Inside an oven's liner, removable duct walls guide hot nitrogen. Each has a front flange that falls short of the liner, and gas would slip round it. This part closes that gap and stops the wall as it slides in from the front. Datum: the liner's axis; x outward, z up, mm.

- Liner inside: side at x 305, floor at z -315, roof at z 315, corner radius 1.2.
- The flange is flat, from x 250 to 303 and z -315 to 311. The part meets its rear face.
- The wall runs rearward from the flange, outer face at x 251, with an inside bend radius of 1.
- A strip under the roof, 10 deep, x 251 to 254, butts on the part from behind.
- Nitrogen at 350 °C, some 40 Pa across the gap. No coating may shed particles.
- One at each side of the oven: 240 a year.

Left open, the gap would be 2 x 626 + 4 x 53 mm, nearly 1500 mm² on each side. A flat L behind the flange covers both runs in one piece.

The upright is 8 mm wide, so it laps the flange by 6 mm. The arm under the roof is 10 mm deep and laps it by 6 mm as well; it also matches the strip behind. The arm ends at x 252, just clear of the duct wall's inside bend, so the flange can lie flat. Corners at the liner are cut off by 1.5 mm to pass its 1.2 mm radius.

The part is 2 mm stainless 304, laser-cut, welded into the liner and passivated. It takes 350 °C bare. Because it is flat and has no folds, the same piece turned over serves the other side.

CAD program (FreeCAD, mm):

```python
"""Duct stop. The duct wall's front flange lies on it, up the liner's side and along its roof.
Drawn flat, with the origin on the liner's axis: x outward, y up (z in the brief), and z through the thickness from its middle."""

import FreeCAD as App
import Part
from FreeCAD import Vector

SKIN = 1
LINER_W = 610
LINER_H = 630
WORK_W = 500
LAP_STRIP, DUCT_STOP_W, DUCT_STOP_T = (3, 10), 8, 2  # the roof strip's width and depth; this part's width up the liner's side, and its thickness

x, y, tip, snipe, hang = LINER_W / 2, LINER_H / 2, WORK_W / 2 + 2 * SKIN, 1.5, LAP_STRIP[1]
points = [
    (x - DUCT_STOP_W, -y),
    (x - snipe, -y),
    (x, snipe - y),
    (x, y - snipe),
    (x - snipe, y),
    (tip, y),
    (tip, y - hang),
    (x - DUCT_STOP_W, y - hang),
]
outline = Part.makePolygon([Vector(px, py, -DUCT_STOP_T / 2) for px, py in points + points[:1]])
stop = Part.Face(outline).extrude(Vector(0, 0, DUCT_STOP_T))

result = stop
Part.show(result)
```
